A survey drone has a shallow V-tail just under 1 m in span, each half rising by 11°, and this part is its underside. Datum is the centre of the front seat pad, on the centreline. The tail stands on two pads of 20 × 32 mm, the second 124 mm aft, which must reach the structure inside directly. A 22 × 9 mm electrical contact block comes through 51 mm aft. The leading edge is 38 mm ahead of the datum at the centre, and the trailing edge 246 mm aft. Control surfaces are hinged from 70 to 402 mm out, on a line that runs from 182 to 233 mm aft. A servo is reached from below on each side, 146 mm aft and 140 mm out, through an opening of 50 × 56 mm. Air loads reach about 60 N over the whole tail, up or down. It sees sun and rain; 150 a year.

The load is light and spread out, so this is a thin shell that closes a framed structure. Vacuum-formed ASA suits 150 a year: one simple tool, minutes for each piece, and a plastic that stands sunlight. The wall is 0.8 mm, and the outside is painted.

Both halves are one piece. A joint on the centreline would lie where the tail bends most. The V is rounded over the middle 120 mm, so the sheet draws without a crease. The tips sweep up and run out to a point.

After forming, a router cuts the outline and all the openings. The pad openings are 22 × 34 mm, 1 mm clear all round, so the seat load goes past the skin into the structure. The contact block has the same clearance. Two bays are cut out behind the hinge line for the control surfaces, and each servo has its window with corners of 3 mm radius.

CAD program (FreeCAD, mm):

```python
"""Lower tail skin.

x runs aft from the drone's nose, y toward the right, z up from the floor. The datum, the centre of the front seat pad, is at x = 1589, y = 0.
"""

import math
import FreeCAD as App
import Part
from FreeCAD import Vector

FOIL_WALL = 0.8
SEAM = 0.07
TAIL = dict(start=0, lead=1542, sweep=0.385, trail=1833, rake=0.077, level=346, dihedral=11, round=60, above=0.062, below=0.05, point=(1875, 494),
            tip=[(412, 0, 0, 0, 1), (430, 0.5, 0, 0.3, 0.95), (445, 2, 0.3, 1.7, 0.8), (459, 7, 1, 5, 0.52), (472, 20, 2, 11.5, 0.16),
                 (481, 36, 3, 19, 0), (502, 70, 5, 41, 0)], sharp=[(1790, 486), (1832, 492)], flap=(70, 402), servo=140)
UPPER_FOIL, LOWER_FOIL = (2.0, 0.72), (1.55, 0.42)  # slope of the straight rear part, and the share of the chord at which it begins
HINGE = 0.75
FLAP_GAP = 0.4
TAIL_SCREWS = (1589, 1713)
SERVO_AT, COVER = 0.56, (50, 56)  # share of the chord, size of the servo's window
TAIL_PLUG_X, SMALL_PLUG = 1640, (22, 9)
TAIL_PAD = (20, 32)  # the pads that the V-tail stands on
HEIGHT = 600


def tan(degrees):
    return math.tan(math.radians(degrees))


def sin(degrees):
    return math.sin(math.radians(degrees))


def between(a, b, count):
    return [a + (b - a) * k / (count - 1) for k in range(count)]


def along(rows, at):
    """The row at any place, on a smooth curve through the given rows."""
    def slope(j, i):
        spans = [(rows[m + 1][0] - rows[m][0], rows[m + 1][i] - rows[m][i]) for m in (j - 1, j) if 0 <= m < len(rows) - 1]
        (g, p), (h, q) = spans[0], spans[-1]
        return 0 if p == 0 or q == 0 else (p / g * h + q / h * g) / (g + h)

    k = max(0, min(len(rows) - 2, sum(row[0] <= at for row in rows) - 1))
    step = rows[k + 1][0] - rows[k][0]
    t = (at - rows[k][0]) / step
    return [(1 + 2 * t) * (1 - t) ** 2 * rows[k][i] + t * (1 - t) ** 2 * step * slope(k, i) + t * t * (3 - 2 * t) * rows[k + 1][i] + t * t * (t - 1) * step * slope(k + 1, i)
            for i in range(1, len(rows[0]))]


def plan(foil, y):
    """Leading edge, trailing edge, level of the chord and share of the thickness at this place of the span."""
    span, bend = abs(y) - foil["start"], foil["round"]
    if abs(y) < bend:
        span = bend * (3 / 8 + 3 / 4 * (y / bend) ** 2 - (y / bend) ** 4 / 8)  # the V is rounded in the middle
    first = foil["tip"][0]
    ahead, aft, rise, share = along([(first[0] - 20, *first[1:]), *foil["tip"]], abs(y)) if abs(y) > first[0] else first[1:]
    return foil["lead"] + foil["sweep"] * span + ahead, foil["trail"] + foil["rake"] * span + aft, foil["level"] + tan(foil["dihedral"]) * span + rise, max(share, 0)


def camber(u, side):
    slope, straight = UPPER_FOIL if side > 0 else LOWER_FOIL
    u = max(u, -0.025)
    return slope * (1 - u - max(0, 1 - u / straight) ** 2 * (0.55 + 0.45 / (1 + u / 0.045)))


def skin_z(foil, x, y, side, out=0.0):
    """Height of the inside of the upper (1) or lower (-1) skin, or of a face so far outside it."""
    lead, trail, level, share = plan(foil, y)
    z = level + side * (SEAM + foil["above" if side > 0 else "below"] * share * (trail - lead) * camber((x - lead) / (trail - lead), side))
    if out:
        slopes = [(skin_z(foil, x + dx, y + dy, side) - z) / 0.05 for dx, dy in ((0.05, 0), (0, 0.05))]
        z += side * out * math.hypot(1, *slopes)
    return z


def chord_x(foil, y, share):
    lead, trail, _, _ = plan(foil, y)
    return lead + share * (trail - lead)


SHARES = [-0.012, 0, 0.012, 0.03, 0.055, 0.09, 0.14, 0.2, 0.27, 0.35, 0.43, 0.52, 0.62, 0.72, 0.82, 0.92, 1.02]


def spline(points, **options):
    curve = Part.BSplineCurve()
    curve.interpolate(Points=points, **options)
    return curve


def skin_curve(foil, y, side, out=0.0):
    return spline([Vector(x, y, skin_z(foil, x, y, side, out)) for x in (chord_x(foil, y, u) for u in SHARES)], Parameters=SHARES)


def span_stations(foil):
    """Close together where the tip turns up and in the bottom of the V."""
    end = foil["point"][1] + 6
    return [end * (t + 0.09 * sin(180 * t) - 0.075 * sin(360 * t)) for t in between(-1, 1, 71)]


def sheet_body(foil, side):
    """A skin before it is trimmed."""
    sections = []
    for y in span_stations(foil):
        inner, outer = skin_curve(foil, y, side), skin_curve(foil, y, side, FOIL_WALL)
        sections.append(Part.Wire([inner.toShape(), Part.makeLine(inner.EndPoint, outer.EndPoint),
                                   outer.toShape(), Part.makeLine(outer.StartPoint, inner.StartPoint)]))
    return Part.makeLoft(sections, True, False, False, 8)


def hinge_place(foil):
    """On the top skin at the inner end of the control surface: y along the hinge, x aft, z out of the skin."""
    on = lambda y, share: Vector(x := chord_x(foil, y, share), y, skin_z(foil, x, y, 1, FOIL_WALL))
    a, b = (on(y, HINGE) for y in foil["flap"])
    up = (on(foil["flap"][0], 0.95) - a).cross(b - a)
    return App.Placement(a, App.Rotation((b - a).cross(up), b - a, up))


def flap_length(foil):
    a, b = (Vector(x := chord_x(foil, y, HINGE), y, skin_z(foil, x, y, 1)) for y in foil["flap"])
    return (b - a).Length


def flap_depth(foil, u, v, out=FOIL_WALL):
    """From the top skin down to the lower skin, square to the top."""
    place, w = hinge_place(foil), 10.0
    for _ in range(5):
        p = place.multVec(Vector(u, v, -w))
        w += p.z - skin_z(foil, p.x, p.y, -1, out)
    return w


def servo_place(foil):
    """On the inside of the lower skin, under the middle of the servo frame: y along the hinge, z into the wing."""
    hinge, y = hinge_place(foil), foil["servo"]
    on = lambda x: Vector(x, y, skin_z(foil, x, y, -1))
    middle, span = on(chord_x(foil, y, SERVO_AT)), hinge.Rotation.multVec(Vector(0, 1, 0))
    up = (on(middle.x + 20) - middle).cross(span)
    return App.Placement(middle, App.Rotation(span.cross(up), span, up)) * App.Placement(Vector(0, 0, 0.65), App.Rotation())


def planform(foil):
    """The lower skin from above, with its windows, as a tall block."""
    knee, flat, bend = foil["tip"][0][0], foil["tip"][-3][0], foil["round"]
    edge = lambda k, ys: [Vector(plan(foil, y)[k], y, 0) for y in ys]
    end = Vector(foil["point"][0] - 1, foil["point"][1], 0)
    front, rear = (spline(edge(k, between(-bend, bend, 13)), InitialTangent=Vector(-slope, 1, 0), FinalTangent=Vector(slope, 1, 0)).toShape()
                   for k, slope in ((0, foil["sweep"]), (1, foil["rake"])))
    right = [
        Part.makeLine(*edge(0, (bend, knee))),
        spline([*edge(0, between(knee, flat, 14)), *(Vector(x, y, 0) for x, y in foil["sharp"]), end]).toShape(),
        spline([*edge(1, between(knee, foil["point"][1] - 8, 10)), end]).toShape(),
        Part.makeLine(*edge(1, (bend, knee))),
    ]
    left = [e.mirror(Vector(0, 0, 0), Vector(0, 1, 0)) for e in reversed(right)]
    outline = Part.Wire([front, *right, rear, *left])
    return Part.Face(outline).extrude(Vector(0, 0, HEIGHT)).cut(skin_windows(foil))


def rounded_block(corners, radius):
    points = [Vector(x, y, 0) for x, y in corners]
    block = Part.Face(Part.makePolygon(points + points[:1])).extrude(Vector(0, 0, HEIGHT))
    return block.makeFillet(radius, [e for e in block.Edges if e.BoundBox.ZLength > 1])


def box_corners(x, y, length, width):
    return [(x + i * length / 2, y + j * width / 2) for i, j in ((-1, -1), (1, -1), (1, 1), (-1, 1))]


def skin_windows(foil):
    hinge, length = hinge_place(foil), flap_length(foil)
    corners = [hinge.multVec(Vector(u, v, -flap_depth(foil, u, v)))
               for u, v in ((-FLAP_GAP, -2), (110, -2), (110, length + 2), (-FLAP_GAP, length + 2))]
    windows = [rounded_block([(p.x, p.y) for p in corners], 1.6)]
    place = servo_place(foil)
    corners = [place.multVec(Vector(u, v, -0.6)) for u, v in box_corners(0, 0, *COVER)]
    windows.append(rounded_block([(p.x, p.y) for p in corners], 3))
    windows += [w.mirror(Vector(0, 0, 0), Vector(0, 1, 0)) for w in windows]
    windows.append(rounded_block(box_corners(TAIL_PLUG_X, 0, SMALL_PLUG[0] + 2, SMALL_PLUG[1] + 2), 1.6))
    return windows + [rounded_block(box_corners(x, 0, TAIL_PAD[0] + 2, TAIL_PAD[1] + 2), 1.6) for x in TAIL_SCREWS]


foil = TAIL
side = -1

result = sheet_body(foil, side).common(planform(foil))
Part.show(result)
```
